We need 1,500 a year of the lower nose fairing of a crop-spraying drone, which also holds two sensors in sun, rain and spray mist. Measured from the deck's top and the aircraft's middle, it is held at four M4 nuts 66 mm either side of the centreline, 272 and 324 mm forward, and meets an upper cover 51 mm up, whose edge is 216 mm wide and ends in a half circle centred 316 mm forward. From 275 mm forward that edge slopes down and back, to 20 mm up at 254 mm forward. Under the part the deck is open for 54 mm either side of the centreline, as far as 342 mm forward. A 50 mm satellite receiver sits 298 mm forward and 80 mm up, a 52 × 34 mm radar 388 mm forward and 31 mm up looks down and 25 degrees forward, and handle brackets with motor controllers stand between 78 and 102 mm from the centreline, the controllers ending 299 mm forward and the brackets' front edge leaning back from 323 mm forward at 10 mm up to 284 mm forward at 46 mm up.

One moulding can be fairing, foot and sensor mount at once, so I injection-mould it in ASA, which stands sunlight, and paint it. The skin is 1.6 mm, and the outer walls have 2.5 degrees of draft.

The bowl's floor lies 20 mm above the deck. A neck 152 mm wide reaches down from it and takes the four screws. A hollow mast, 30 mm across at its top, rises from the neck to the satellite receiver. It is cored from below, so its wall stays as thin as the rest.

The radar rests on a raised rim whose top slopes by 25 degrees, and looks out through an opening in the floor. Two cut-outs let the brackets and controllers through. The bowl's upper edge stops 0.4 mm short of the upper cover, so the two don't press on each other.

The neck is a cup: without a drain, rain and spray that get in would stand up to 20 mm deep in it, about 0.2 litres. So its floor has two 5 mm holes, 45 mm either side of the centreline and 298 mm forward, where the deck below is open.

CAD program (FreeCAD, mm):

```python
"""Nose bowl. The nose points to -y, x = y = 0 is the aircraft's middle, and the deck's top lies at z = 384."""

import math
import FreeCAD as App
import Part
from FreeCAD import Vector

CLEAR = {3: 3.4, 4: 4.5, 5: 5.5}
DECK_Z = 382
DECK_T = 2
DECK_TOP = DECK_Z + DECK_T
FRAME_X = 97
BEARER_T = 2
HANDLE_T = 1.5
HANDLE_X = FRAME_X + BEARER_T + HANDLE_T
BODY_X = 108
SKIN = 1.6
CORNER_R = 0.8
DRAFT = 2.5
NOSE_Y = -316
SEAM_Z = 435
BOWL_Z = 404
BOWL_Y = -255
BOWL_SCREWS = [(x, y) for x in (-66, 66) for y in (-272, -324)]
BOWL_DRAIN_D, BOWL_DRAINS = 5, [(x, -298) for x in (-45, 45)]  # over the deck's opening
MAST_D = 30
ESC_SIZE = (19, 67, 39)
GNSS_Y, GNSS_Z = -298, 464
RADAR_Y, RADAR_Z, RADAR_TILT = -388, 415, 25  # it looks down and forward, past the handle


def disc(d, z0, z1, at=((0, 0),)):
    return Part.makeCompound([Part.makeCylinder(d / 2, z1 - z0, Vector(x, y, z0)) for x, y in at])


def block(x, y, z):
    return Part.makeBox(abs(x[1] - x[0]), abs(y[1] - y[0]), abs(z[1] - z[0]), Vector(min(x), min(y), min(z)))


def taper(height, angle=DRAFT):
    return height * math.tan(math.radians(angle))


def cone(d, z0, z1, at):
    """A drafted boss or bore: d at z0, and wider towards z1."""
    height = abs(z1 - z0)
    return Part.makeCone(d / 2, d / 2 + taper(height), height, Vector(at[0], at[1], z0), Vector(0, 0, z1 - z0))


def rounded(x, y, z, r):
    centres = [(x[1] - r, y[1] - r), (x[0] + r, y[1] - r), (x[0] + r, y[0] + r), (x[1] - r, y[0] + r)]
    arcs = [Part.makeCircle(r, Vector(cx, cy, z), Vector(0, 0, 1), 90 * i, 90 * i + 90) for i, (cx, cy) in enumerate(centres)]
    edges = []
    for i, arc in enumerate(arcs):
        following = arcs[(i + 1) % 4]
        edges += [arc, Part.makeLine(arc.Vertexes[-1].Point, following.Vertexes[0].Point)]
    return Part.Wire(edges)


def drafted(x, y, z, r, angle=DRAFT):
    """A pad that has these sizes at z[0], and narrows towards z[1]."""
    d = taper(abs(z[1] - z[0]), angle)
    return Part.makeLoft([rounded(x, y, z[0], r), rounded((x[0] + d, x[1] - d), (y[0] + d, y[1] - d), z[1], r)], True, True)


def across(points, x):
    """A side view (y, z), extruded from x[0] to x[1]."""
    profile = Part.makePolygon([Vector(min(x), y, z) for y, z in points + points[:1]])
    return Part.Face(profile).extrude(Vector(abs(x[1] - x[0]), 0, 0))


def blend_corners(solid, where=lambda at: True, r=CORNER_R):
    """Rounds the sharp inside corners of a moulding."""
    corners = []
    for edge in solid.Edges:
        faces = solid.ancestorsOfType(edge, Part.Face)
        if len(faces) != 2:
            continue
        at = edge.discretize(3)[1]
        if not where(at):
            continue
        n = [face.normalAt(*face.Surface.parameter(at)) for face in faces]
        if n[0].getAngle(n[1]) > math.radians(20):
            into = (n[0] - n[1]).normalize()
            if solid.isInside(at + into * 0.05, 1e-6, False):
                corners.append(edge)
    return solid.makeFillet(r, corners)


def both(a):
    return -a, a


RADAR = App.Placement(Vector(0, RADAR_Y, RADAR_Z), App.Rotation(Vector(1, 0, 0), -RADAR_TILT))


def nose_outline(inset, z, end):
    r = BODY_X - inset
    sides = Part.makePolygon([Vector(r, NOSE_Y, z), Vector(r, end, z), Vector(-r, end, z), Vector(-r, NOSE_Y, z)])
    nose = Part.Arc(Vector(-r, NOSE_Y, z), Vector(0, NOSE_Y - r, z), Vector(r, NOSE_Y, z)).toShape()
    return Part.Wire(sides.Edges + [nose])


def bowl_body(inset):
    """The outside of the nose bowl, with its chin and the neck that stands on the deck; or with inset its inside."""
    rim, floor = SEAM_Z - 0.4, BOWL_Z + inset
    body = Part.makeLoft([nose_outline(taper(SEAM_Z - z) + inset, z, BOWL_Y + 10 - taper(SEAM_Z - z)) for z in (floor, rim)], True, True)
    if not inset:
        body = body.makeFillet(1.5, [e for e in body.Edges if e.CenterOfMass.z < floor + 0.1])
    chin = drafted(both(61 - inset), (inset - 372, BOWL_Y - 20), (floor, floor - 5), 5 - inset)
    neck = drafted(both(76 - inset), (inset - 336, BOWL_Y - 5 - inset), (floor, DECK_TOP + inset), 10 - inset)
    return body.fuse(chin).removeSplitter().fuse(neck).removeSplitter()


def mast(inset):
    """The satellite receiver's mast."""
    return cone(MAST_D - 2 * inset, GNSS_Z - inset, DECK_TOP, (0, GNSS_Y))


def radar_seat():
    """A rim round the radar's window, with a sloping top."""
    seat = drafted(both(24), (RADAR_Y - 15, RADAR_Y + 14.5), (BOWL_Z + 1, RADAR_Z + 10), 5, angle=1)
    above = Part.makeBox(100, 100, 50, Vector(-50, -50, 0)).transformed(RADAR.toMatrix())
    return seat.cut(above)


bowl = bowl_body(0).cut(bowl_body(SKIN))
bowl = bowl.cut(across([(BOWL_Y, BOWL_Z - 1), (BOWL_Y, BOWL_Z + 0.5), (BOWL_Y - 21, SEAM_Z), (0, SEAM_Z), (0, BOWL_Z - 1)], both(BODY_X + 1)))
for i in (-1, 1):  # room for the handle bearers and the speed controllers
    bowl = bowl.cut(block((i * (FRAME_X - ESC_SIZE[0] - 0.5), i * (HANDLE_X + 3)), (-318, BOWL_Y), (BOWL_Z, BOWL_Z + SKIN)))
bowl = bowl.fuse(mast(0)).removeSplitter()
bowl = bowl.cut(mast(SKIN))
bowl = bowl.fuse(radar_seat()).removeSplitter()
bowl = blend_corners(bowl.Solids[0], lambda at: at.y < BOWL_Y - 4)
bowl = bowl.cut(drafted(both(22.2), (RADAR_Y - 13.2, RADAR_Y + 12.7), (RADAR_Z + 10, BOWL_Z), 3, angle=1))  # radar window
bowl = bowl.cut(disc(CLEAR[4], DECK_TOP, DECK_TOP + SKIN, BOWL_SCREWS))
bowl = bowl.cut(disc(BOWL_DRAIN_D, DECK_TOP, DECK_TOP + SKIN, BOWL_DRAINS))  # drains of the neck

result = bowl
Part.show(result)
```
